In the last millimetres of closing, this part lets a sprung hook hold a microwave drawer shut and presses two safety switches. It rides on the drawer's left arm.

Datum: its M4 screw, on the arm's outer face; x across, y toward the rear, z outward. The arm, 1.5 mm thick, also has 4.2 mm holes at y -36 and 16. With the drawer shut:
- The hook's round nylon tooth, radius 2, rests at (13.1, 68.4), pressed toward the centreline with 6 N, and 8 N when lifted 3 mm. With no drawer there it sits 1.2 mm farther in. About 10 N of pull should free it.
- Switch rollers, radius 2.4, at y 66 and 78, are held out by surfaces at x = -9 and -6. Each releases when it drops 0.8 mm; both must do so after about 2 mm of opening.

The drawer opens 381 mm toward -y, past the hook's pivot at (22, 34), which leaves x below 15 free. 20,000 a year.

Two cams in one part, one on each flank, keep hook and switches in step. I mould it in acetal, which slides well on the nylon tooth.

On the hook's side a ramp rises 5 mm over 14 mm, gentle enough to lift the hook while the drawer shuts. Behind the crest, at x = 14, the surface falls at 35 degrees, and the tooth rests halfway down it. With a friction of 0.2, 8 N on that slope takes about 8 N of pull to free; the pull also draws the hook inward, which brings it to about 10 N. The crest passes the pivot with 1 mm to spare.

The other flank steps in by 3 mm twice. Each step starts 0.3 mm past its roller, so a small error in the shut position releases nothing. The roller then drops 0.8 mm within about 2 mm of travel.

The body is 131 mm long and 6 mm thick, hollowed to a 3 mm floor and 2.5 mm walls so that it doesn't sink. Two 4 mm pegs in the arm's holes stop it turning on its one screw.

CAD program (FreeCAD, mm):

```python
"""Left latch head. As the drawer shuts, both switches trip after the hook has passed the crest.

The axes run as in the brief, but its datum, the screw on the arm's outer face, is at (0, 430, 43.5) here.
"""

import math
import FreeCAD as App
import Part
from FreeCAD import Vector

ARM_T = 1.5
WALL = 2.5
DRAFT = 1
SLIDE_T = 12.7
ANGLE_H = 29.3
ARM_FIX_YS = (50, 240, 430)
PEG_YS = (394, 446)
NOSE_Y, HEAD_HALF, CREST, NOTCH_Y, SLOPE, LATCH_T = 519, 9, 5, 496, 35, 6
CAM_STEP = 3
INTERLOCK_Y = 496
SIGNAL_Y = 508
DWELL = 0.3
ARM_Z = ANGLE_H + SLIDE_T
ARM_TOP = ARM_Z + ARM_T
SLOPE_RUN = 1 / math.tan(math.radians(SLOPE))

lag = 0

x, front = HEAD_HALF, PEG_YS[0] - 6
steps = [
    ((k + e) * CAM_STEP - x, y + DWELL + e * CAM_STEP * SLOPE_RUN)
    for k, y in enumerate((INTERLOCK_Y, SIGNAL_Y + lag))
    for e in (0, 1)
]
crest = [(x + CREST, NOTCH_Y + CREST * SLOPE_RUN + y) for y in (0, 2)]
outline = [
    (-x, front),
    (x, front),
    (x, NOTCH_Y),
    *crest,
    (x, NOSE_Y),
    (2 * CAM_STEP - x, NOSE_Y),
    *steps[::-1],
]

base = [Vector(px, py, ARM_TOP) for px, py in outline]
base_face = Part.Face(Part.makePolygon(base + base[:1]))
inward = [
    Vector(a.y - b.y, b.x - a.x, 0).normalize()
    for a, b in zip(base, base[1:] + base[:1])
]
inset = LATCH_T * math.tan(math.radians(DRAFT))

# The drafted walls meet in a cone at each inside corner, with its tip on the base.
faces, corners = [base_face], []
for i, v in enumerate(base):
    n0, n1 = inward[i - 1], inward[i]
    top = v + Vector(0, 0, LATCH_T)
    if n0.cross(n1).z < 0:
        p, q = top + n0 * inset, top + n1 * inset
        middle = top + (n0 + n1).normalize() * inset
        arcs = [Part.Arc(p, middle, q).toShape()]
        faces.append(
            Part.LineSegment(v, p).toShape().revolve(v, Vector(0, 0, -1), SLOPE)
        )
    else:
        p = q = top + (n0 + n1) * (inset / (1 + n0.dot(n1)))
        arcs = []
    corners.append((p, q, arcs))

rim = []
for i, b in enumerate(base):
    a = base[i - 1]
    c, d = corners[i][0], corners[i - 1][1]
    faces.append(Part.Face(Part.makePolygon([a, b, c, d, a])))
    rim += [Part.LineSegment(d, c).toShape(), *corners[i][2]]
faces.append(Part.Face(Part.Wire(rim)))

head = Part.makeSolid(Part.makeShell(faces))
pocket = (
    base_face.makeOffset2D(-WALL, join=0)
    .translated(Vector(0, 0, 3))
    .extrude(Vector(0, 0, LATCH_T))
)
pegs = [Part.makeCylinder(4 / 2, 1.3, Vector(0, y, ARM_TOP - 1.3)) for y in PEG_YS]
fixing = Part.makeCylinder(4.5 / 2, 3, Vector(0, ARM_FIX_YS[2], ARM_TOP))

result = head.cut(pocket).multiFuse(pegs).cut(fixing)
Part.show(result)
```
